A robot vacuum looks for stairs with infrared light through small openings in its underside. Each opening needs a clear closure. Heights are from the upper face of the floor. It is 2.5 mm thick, but at four of the six openings its underside slopes, and one edge lies about 3 mm lower.

- Opening: 5.4 x 5.0 mm at the upper face, slightly larger below.
- Two openings sit side by side, 8.4 mm between centres, in a pocket 16.2 x 7.2 mm. A wall 1.2 thick, part of the sensor housing, comes down between them to the floor.
- A sensor housing is screwed down from above; its foot is at 1.0 over each opening and can hold the part.
- Light: 940 nm, out through one opening and back through the other.
- Dust and hair must not get in or collect outside, and the owner wipes the outside with a cloth.
- Nothing may stand out below the floor.
- 600,000 a year.

The light must pass, so the pane is clear polycarbonate from a polished mould. It is tough and clear at 940 nm, but gritty cloths scratch it, and scratches scatter the light. Samples have to be wiped with grit and the signal measured; if it falls too far, acrylic is harder and just as clear.

If the pane only covered the opening from above, it would leave a pit 2.5 mm deep that fills with dust and that no cloth reaches. So a block of 5.2 x 4.8 mm fills the opening to 0.2 short of the outer face where the floor is 2.5 thick. At the four sloping places one edge stays about 3 mm deep, the price of one shared part, and wiping there has to be tested. It has 0.1 all round and narrows slightly downward, so it drops in easily.

A flange 1 mm thick and 0.8 wider on each side rests on the floor's upper face. The housing's foot comes down on it, which holds the pane without glue. The flange just fills the 1.0 under the foot, so nothing squeezes the joint, and the scatter of the mouldings can leave it open by about 0.1. Whether fine dust passes there has to be tested. At 6.8 x 6.4 mm, two flanges fit in the pocket with 0.2 to the wall between them. The gate is on the flange, out of the light.

The model, in CadQuery:

```python
"""Drop sensor pane. Shuts an opening against dust, where a cloth can reach it; the housing keeps it down by its flange.
Heights here are from the ground under the robot: the upper face of the floor is at JOINT, 19.5."""

import cadquery as cq

WALL = 2.5
DRAFT = 1.0
LEDGE = 17
JOINT = LEDGE + WALL
PANE_LONG = 5.2
PANE_WIDE = 4.8
PANE_FLANGE = 1


def pane_plan(grow):
    return cq.Sketch().rect(PANE_LONG + 2 * grow, PANE_WIDE + 2 * grow).vertices().fillet(0.6).reset()


joint = cq.Workplane("XY", origin=(0, 0, JOINT))
flange = joint.placeSketch(pane_plan(0.8)).extrude(PANE_FLANGE)
pane = joint.placeSketch(pane_plan(0)).extrude(LEDGE + 0.2 - JOINT, taper=DRAFT)

result = flange.union(pane)
```
